Small control cards stand upright on a power supply's main board. This piece joins the two, electrically and mechanically, with eight circuits of up to 0.4 A each.

Datum: the middle of the row of holes, on the main board's top face; sizes in mm. Both boards are 1.6 thick with 1.0 mm holes at a pitch of 2.54. The card's near face is 1.5 from the row, and its holes are 4 above the main board. On the underside, leads may reach 2.8 below the datum face.

It is soldered to the card first and then passes through the main board's wave with it. Six go into each module: 600,000 a year.

Eight right-angle pins in a plastic strip are a catalogue part, and at this quantity buying beats tooling our own. The body is PBT with 30% glass, V0, which keeps its shape in the solder wave.

The pins are 0.6 mm square. Their diagonal of 0.85 enters a 1.0 hole with room for solder. Each rises through the main board, turns 4 mm above it and passes through the card, with 0.7 left over for the joint. Below, the pins end at 2.8, which is 1.2 past the board.

The body is 2.5 square in section and 20.3 long. It sits on the main board centred over the row, 0.25 short of the card's face, and holds all eight pins in line while they are pushed into both boards. A single straight row would leave the card lying flat; the bend is what lets it stand.

CAD program (FreeCAD, mm):

```python
"""Signal header."""

import math

import FreeCAD as App
import Part
from FreeCAD import Vector

PCB = 1.6
LEAD_L = 2.8
HEADER_Z, CARD_X = 4, 1.5  # from a header's foot to the holes and the face of its card


def row(count, pitch, d):
    return [((k - (count - 1) / 2) * pitch, d) for k in range(count)]


LEADS = row(8, 2.54, 0.7)

length = 2 * LEADS[-1][0] + 2.5
header = Part.makeBox(2.5, length, 2.5, Vector(-1.25, -length / 2, 0))

pins = []
for y, d in LEADS:
    t, r = 0.85 * d, 0.3  # pin thickness and inside bend radius
    tip = CARD_X + PCB + 0.7
    y0 = y - t / 2
    bend = Vector(t / 2 + r, y0, HEADER_Z - t / 2 - r)  # centre of both bend arcs
    diagonal = Vector(-math.sqrt(0.5), 0, math.sqrt(0.5))

    outer = Part.Arc(
        bend + Vector(-r - t, 0, 0), bend + diagonal * (r + t), bend + Vector(0, 0, r + t)
    ).toShape()
    inner = Part.Arc(
        bend + Vector(0, 0, r), bend + diagonal * r, bend + Vector(-r, 0, 0)
    ).toShape()
    arm = Part.makePolygon([
        bend + Vector(0, 0, r + t),
        Vector(tip, y0, HEADER_Z + t / 2),
        Vector(tip, y0, HEADER_Z - t / 2),
        bend + Vector(0, 0, r),
    ])
    lead = Part.makePolygon([
        bend + Vector(-r, 0, 0),
        Vector(t / 2, y0, -LEAD_L),
        Vector(-t / 2, y0, -LEAD_L),
        bend + Vector(-r - t, 0, 0),
    ])
    profile = Part.Wire([outer] + arm.Edges + [inner] + lead.Edges)
    pins.append(Part.Face(profile).extrude(Vector(0, t, 0)))

result = header.multiFuse(pins)
Part.show(result)
```
